- Stiffens the open rim of a glossy dome on a pet feeder, and locates and latches it by hand. It is bonded inside the dome and must not show.
- Datum: the rim's plane, where the feeder's axis crosses it; x right, y rearward, z into the dome.
- Dome: 2.2 mm wall, about 263 mm wide inside at the rim. At the rear a finger notch, 36 mm wide about x = 0 and 5.5 mm high, is cut through the wall from the rim.
- Band below: elliptical mouth, semi-axes 127.5 x 121.3, centred at y = -12.8. Its ledge is 2.5 mm thick, and its walls lean 20° to the front on the way down.
- An upright peg on the band, 6 mm wide about x = 14, takes up y = 108 to 113 and reaches z = 5.
- Magnets 6 x 2, facing down at z = 0: (±52, -130.5) and (0, 113.2), 5 N each; a fourth at (0, -141.5) works a switch.
- Contact block 11 x 3 at (-68.3, -120.9), turned -32°.
- The dome weighs 3 N. Yearly need: 10,000.

The frame is a flat ring, 2 mm thick, moulded in PC-ABS. Along its outer edge a thin collar rises to 5 mm and follows the dome's inside with 0.08 mm for adhesive. It adds bonding area without a thick section behind the gloss.

A lip 1.5 mm thick reaches 2.4 mm down into the band's mouth. The mouth's walls shift 0.9 mm forward over that depth. I therefore make the lip's front-to-rear semi-axis 120.5 mm and centre it at y = -13.25, so it goes in square to the rim. Sideways it has 0.35 mm of play. Its outer edge is chamfered 0.6 mm.

Each magnet is glued into a 6.16 mm bore, 2 mm deep, with 1.2 mm of plastic above it. The 5 N pull is downward, out of the bore, so the glue has to take it: about 0.17 MPa over the 29 mm² of the magnet's side that it holds. The peg's slot is 6.5 mm wide, 0.25 mm clear each side, and runs through the ring. At the rear a flat land gives the mould's gate a straight edge. It stands about 0.5 mm past the dome's inside, in the finger notch, where there is no wall to foul. The notch also bares the frame there, so it is not wholly hidden: it must be moulded in black, like the dome.

The part in FreeCAD (millimetres):

```python
"""Dome frame. Ring that is bonded into the dome's rim; it carries the magnets and the contact pads, and its lip stands in the band's mouth."""

import FreeCAD as App
import Part
from FreeCAD import Vector
from math import cos, radians, sin, tan

THIN = 2
RIB = 1.5
DRAFT = 1
FINE = 0.6
MAGNET_D, MAGNET_H, MAGNET_BOSS = 6, 2, 9.2
GLUED = 0.16
RADIUS, SEAM = 152.5, 69
BARREL = 78
UPPER_ARCS = [(790, 9), (205, 31), (115, 80), (None, 90)]
TILT = 20
BAND_TOP = 296
DOME_STEP, DOME_WALL = 0.8, 2.2


def pair(x, y):
    return [(-x, y), (x, y)]


MOUTH_A = 127.5
KEY_X = 14
KEY_W = 6
CATCHES = pair(52, -130.5) + [(0, 113.2)]  # on the plane of the rim: three pairs of magnets, 5 N each
DOME_MAGNETS = CATCHES + [(0, -141.5)]  # the fourth shuts the reed switch on the vision board
DOME_CONTACTS = App.Placement(Vector(-68.3, -120.9, 0), App.Rotation(Vector(0, 0, 1), -32))
DOME_PLUG = (11, 3, 1.75)


def skin_arcs():
    """The arcs above the seam, as (centre r, centre h, radius, first and last slope); h runs away from the seam."""
    slopes = [radians(FINE)] + [radians(end) for _, end in UPPER_ARCS]
    r, h, out = RADIUS - BARREL * tan(slopes[0]), BARREL, []
    for (radius, _), a, b in zip(UPPER_ARCS, slopes, slopes[1:]):
        radius = radius or r / cos(a)
        cr, ch = r - radius * cos(a), h - radius * sin(a)
        out.append((cr, ch, radius, a, b))
        r, h = cr + radius * cos(b), ch + radius * sin(b)
    return out


def skin(inset=0):
    """The solid inside the upper skin; it runs on 10 past the seam."""
    arcs = [
        [Vector(cr + (r - inset) * cos(u), 0, SEAM + ch + (r - inset) * sin(u)) for u in (a, (a + b) / 2, b)]
        for cr, ch, r, a, b in skin_arcs()
    ]
    first, last, cut = arcs[0][0], arcs[-1][2], SEAM - 10
    foot = Vector(first.x + (first.z - cut) * tan(radians(FINE)), 0, cut)
    edges = Part.makePolygon([last, Vector(0, 0, cut), foot, first]).Edges
    edges += [Part.Arc(*points).toShape() for points in arcs]
    return Part.Face(Part.Wire(edges)).revolve(Vector(0, 0, 0), Vector(0, 0, 1), 360)


RIM = App.Placement(Vector(0, 0, BAND_TOP), App.Rotation(Vector(1, 0, 0), TILT))
ON_RIM = RIM.inverse().toMatrix()  # the dome's pieces are built on the plane of its rim


def cone(places, d0, z0, d1, z1):
    return [Part.makeCone(d0 / 2, d1 / 2, z1 - z0, Vector(x, y, z0)) for x, y in places]


def boss(places, d, root, tip):
    """Round bosses of diameter d at the tip."""
    return cone(places, d + 2 * (tip - root) * tan(radians(FINE)), root, d, tip)


def slab(x0, x1, y0, y1, root, tip):
    """A block drawn from the level root to the level tip and narrowing by the draft."""
    outlines = []
    for z, i in ((root, 0), (tip, (tip - root) * tan(radians(DRAFT)))):
        corners = [(x0 + i, y0 + i), (x1 - i, y0 + i), (x1 - i, y1 - i), (x0 + i, y1 - i), (x0 + i, y0 + i)]
        outlines.append(Part.makePolygon([Vector(x, y, z) for x, y in corners]))
    return Part.makeLoft(outlines, True, True)


def ellipse(y, rx, ry, z0, z1):
    edge = Part.Ellipse(Vector(0, y, z0), rx, ry).toShape()
    return Part.Face(Part.Wire([edge])).extrude(Vector(0, 0, z1 - z0))


def magnet_seat(places, fit=GLUED):
    d = MAGNET_D + fit
    holes = [Part.makeCylinder(d / 2, MAGNET_H, Vector(x, y, 0)) for x, y in places]
    return holes + cone(places, d + 2 * 0.3, 0, d - 0.4, 0.3 + 0.2)


length, width, _ = DOME_PLUG
inside = skin(DOME_STEP + DOME_WALL + 0.08).transformed(ON_RIM)
frame = inside.common(Part.makeBox(500, 500, THIN + 3, Vector(-250, -250, 0)))
rear = max(v.Y for v in inside.common(Part.makeLine(Vector(0, 0, 0), Vector(0, 200, 0))).Vertexes)

# The recess leaves the magnets' bosses standing
level = Part.makePlane(500, 500, Vector(-250, -250, THIN + 3))
recess = level.common(skin(DOME_STEP + DOME_WALL + 1.3).transformed(ON_RIM)).Faces[0].extrude(Vector(0, 0, -3))
for solid in boss(DOME_MAGNETS, MAGNET_BOSS, 1, MAGNET_H + 1.2):
    recess = recess.cut(solid)
frame = frame.cut(recess)
frame = frame.cut(ellipse(-14.5, 121, 116.5, 0, THIN))

lip = ellipse(-13.25, MOUTH_A - 0.35, 120.5, -2.4, 0)
lip = lip.makeChamfer(0.6, [e for e in lip.Edges if e.CenterOfMass.z < -2.3])
lip = lip.cut(ellipse(-13.25, MOUTH_A - 0.35 - RIB, 120.5 - RIB, -2.4, 0))
frame = frame.fuse(lip).removeSplitter()

# Land for the mould's gate, slot for the band's peg, and the seats
frame = frame.fuse(slab(-5, 5, rear - 3, rear + 0.2, 0, THIN)).removeSplitter()
frame = frame.cut(slab(KEY_X - KEY_W / 2 - 0.25, KEY_X + KEY_W / 2 + 0.25, 107.6, 113.4, 0, THIN + 3))
for solid in magnet_seat(DOME_MAGNETS):
    frame = frame.cut(solid)
contacts = Part.makeBox(length + 0.2, width + 0.2, THIN, Vector(-length / 2 - 0.1, -width / 2 - 0.1, 0))
frame = frame.cut(contacts.transformed(DOME_CONTACTS.toMatrix()))

result = frame.removeSplitter()
Part.show(result)
```
